A small servo has to be joined to the back of a strain wave gear housing, in line with the gear.
- Datum: gear axis and the housing's back face.
- Housing: 48 mm bore; four M4 threads on a 72 mm circle, at 45°.
- Servo: 40 mm square flange 5 mm thick, 30 mm pilot 2.5 mm high, four M4 × 12 screws on a 46 mm circle at 45°. Its 8 mm shaft stands out 25 mm.
- The gear's input hub, 18 mm across, starts at the back face and runs 16 mm inward. Its set screw is 6.4 mm inside.
- Room: a square tube, 90 mm inside.
- Load: motor torque 0.48 N m rated; motor 0.72 kg, lying level.
- The gear is greased and the grease must stay in.
- Needed: 200 a year.

Two round fits must share one axis, so this is a turned ring in 6061-T6, with its holes drilled on the mill afterwards. The loads are slight.

A 47.96 mm spigot, 1.5 mm high, enters the housing's bore, and a 30 mm bore takes the motor's pilot and clears the hub. The outside is 84 mm, which leaves 3 mm to the tube on each side.

The thickness settles how far the shaft reaches. With 12 mm, 13 mm of the 25 mm shaft enters the hub, well past the set screw at 6.4 mm.

Both sets of screws lie at 45°. The outer ones are on a 36 mm radius, beyond the corners of the motor's flange, so they can be tightened with the motor fitted. The motor's threads are 8.2 mm deep and blind, so grease cannot creep out along the screws. Blind threads alone would not keep it in: it could still pass between bare flat faces, and through the 30 mm bore along the motor's shaft. So the joints with the housing and with the motor each get a thin, unbroken film of flange sealant over their whole face at assembly, to be cleaned off and renewed whenever a joint is opened. The motor must be ordered with a seal on its 8 mm shaft, for without one the grease is not kept in; the ring leaves 9.5 mm for the seal between the motor's pilot and the hub.

The model, in OpenSCAD:

```openscad
// Motor adapter.

$fn = 192;

// M4 threads
SIZE = 4;
PITCH = 0.7;
TAP_DRILL = 3.3;
CLEAR = 4.5;

LEAD_IN = 0.4;
FLEX_ROOM = 48;
ADAPTER_D = 84;
ADAPTER_T = 12;
ADAPTER_PCD = 72;
SMALL_PILOT = 30;
SMALL_PCD = 46;

eps = 0.01;

// Places the children on a bolt circle.
module ring(pcd, count, z = 0, start = 0) {
    for (k = [0 : count - 1])
        rotate([0, 0, start + 360 * k / count])
            translate([pcd / 2, 0, z])
                children();
}

// Blind thread going up from z = 0, drilled three pitches deeper,
// that ends in the point of a 140 degree drill.
module tap(size, depth) {
    drilled = depth + 3 * PITCH;
    rotate_extrude()
        polygon([
            [0, -eps],
            [size / 2, -eps],
            [size / 2, depth],
            [TAP_DRILL / 2, depth],
            [TAP_DRILL / 2, drilled],
            [0, drilled + TAP_DRILL / 2 * tan(20)]
        ]);
}

module adapter_profile() {
    spigot = FLEX_ROOM - 0.04;
    c = LEAD_IN;
    polygon([
        [SMALL_PILOT / 2 + c, -ADAPTER_T],
        [ADAPTER_D / 2, -ADAPTER_T],
        [ADAPTER_D / 2, 0],
        [spigot / 2, 0],
        [spigot / 2, 1.5 - c],
        [spigot / 2 - c, 1.5],
        [SMALL_PILOT / 2, 1.5],
        [SMALL_PILOT / 2, c - ADAPTER_T]
    ]);
}

module adapter() {
    difference() {
        rotate_extrude() adapter_profile();  // both flat faces take a film of flange sealant at assembly
        ring(ADAPTER_PCD, 4, -ADAPTER_T - eps, 45)
            cylinder(d = CLEAR, h = ADAPTER_T + 2 * eps);
        ring(SMALL_PCD, 4, -ADAPTER_T, 45)
            tap(SIZE, 8.2);
    }
}

adapter();
```
